- Centres and carries the swinging half of a mitring metal saw on its fixed deck. Heights are from the deck, on the swivel axis.
- Deck: flat, with four M6 threads at ±36 mm in both directions.
- Swinging hub: 60 mm bore from 12 to 64 mm high. Its underside, at 12 mm, bears between diameters 60 and 84 and between 122 and 150; it is hollow between them, but for one radial rib about 15 mm wide, which holds the grease way and passes over a screw as the hub turns.
- A fixed table sits on the hub at 64 mm and must clamp the hub, not this part.
- A 24.96 mm spindle passes through the middle and clamps the stack with about 10 kN.
- Grease arrives through the hub's bore at 24 mm.
- Turned by hand through 60°, among coolant and chips.
- 2,000 a year.

The part is a wide flange with a tall journal. Cut from 150 mm steel bar it would start at 8.7 kg and end near 2.5 kg, so I cast it in grey iron and turn it all over. Iron also runs well against a greased iron hub.

The flange is 150 mm across and 12 mm high. Ten kilonewtons on the hub's two lands give about 1.2 N/mm², so wear is no worry. The journal is 59.94 mm, which leaves 0.06 mm of play, and it ends at 63 mm. That is 1 mm below the table, so the clamping force must pass through the hub.

An undercut in the journal, 2 mm wide and 0.5 mm deep, lies just above the flange. The hub's bore has a sharp edge, and a fillet of only 0.4 mm at the journal's foot would catch it and hold the hub about 0.25 mm up, with the whole clamping force on that edge. A tool with a corner radius of up to 0.4 mm leaves its fillet inside the undercut, so the hub lies flat on the flange.

A groove 4 mm wide at 24 mm height carries the grease round the journal. The four screw holes are counterbored 7 mm deep. The 6 mm heads then lie 1 mm under the sliding face. A chamfer at the journal's top helps the heavy hub on.

CAD program (FreeCAD, mm):

```python
"""Pivot ring."""

import FreeCAD as App
import Part
from FreeCAD import Vector

CLEAR = {3: 3.4, 4: 4.5, 5: 5.5, 6: 6.6, 8: 9, 10: 11, 12: 13.5}
RING_SCREW_XY = [(x, y) for x in (-36, 36) for y in (-36, 36)]
RING_D, RING_H, JOURNAL_D, HUB_TOP = 150, 12, 60, 64
SPINDLE_D = 25
GREASE_Z = 24


def holes(d, start, end, places):
    """Cylinders along z, to be cut away."""
    return [Part.makeCylinder(d / 2, end - start, Vector(x, y, start)) for x, y in places]


r = JOURNAL_D / 2 - 0.03
relief_w, relief_depth = 2, 0.5  # undercut at the journal's foot: a fillet there would hold up the sharp edge of the hub's bore

# journal and grease groove
sides = Part.makePolygon([
    Vector(r - relief_depth, 0, RING_H),
    Vector(r - relief_depth, 0, RING_H + relief_w),
    Vector(r, 0, RING_H + relief_w),
    Vector(r, 0, HUB_TOP - 3),
    Vector(r - 1, 0, HUB_TOP - 1),
    Vector(SPINDLE_D / 2, 0, HUB_TOP - 1),
    Vector(SPINDLE_D / 2, 0, 0),
    Vector(RING_D / 2, 0, 0),
    Vector(RING_D / 2, 0, RING_H - 1),
    Vector(RING_D / 2 - 1, 0, RING_H),
    Vector(r - relief_depth, 0, RING_H),
])
profile = Part.Face(sides)
ring = profile.revolve(Vector(0, 0, 0), Vector(0, 0, 1), 360)

groove = Part.makeCylinder(JOURNAL_D / 2, 4, Vector(0, 0, GREASE_Z - 2)).cut(
    Part.makeCylinder((JOURNAL_D - 3) / 2, 4, Vector(0, 0, GREASE_Z - 2))
)
ring = ring.cut(groove)

for hole in holes(CLEAR[6], 0, RING_H, RING_SCREW_XY):
    ring = ring.cut(hole)
for hole in holes(11, RING_H - 7, RING_H, RING_SCREW_XY):
    ring = ring.cut(hole)

result = ring
Part.show(result)
```
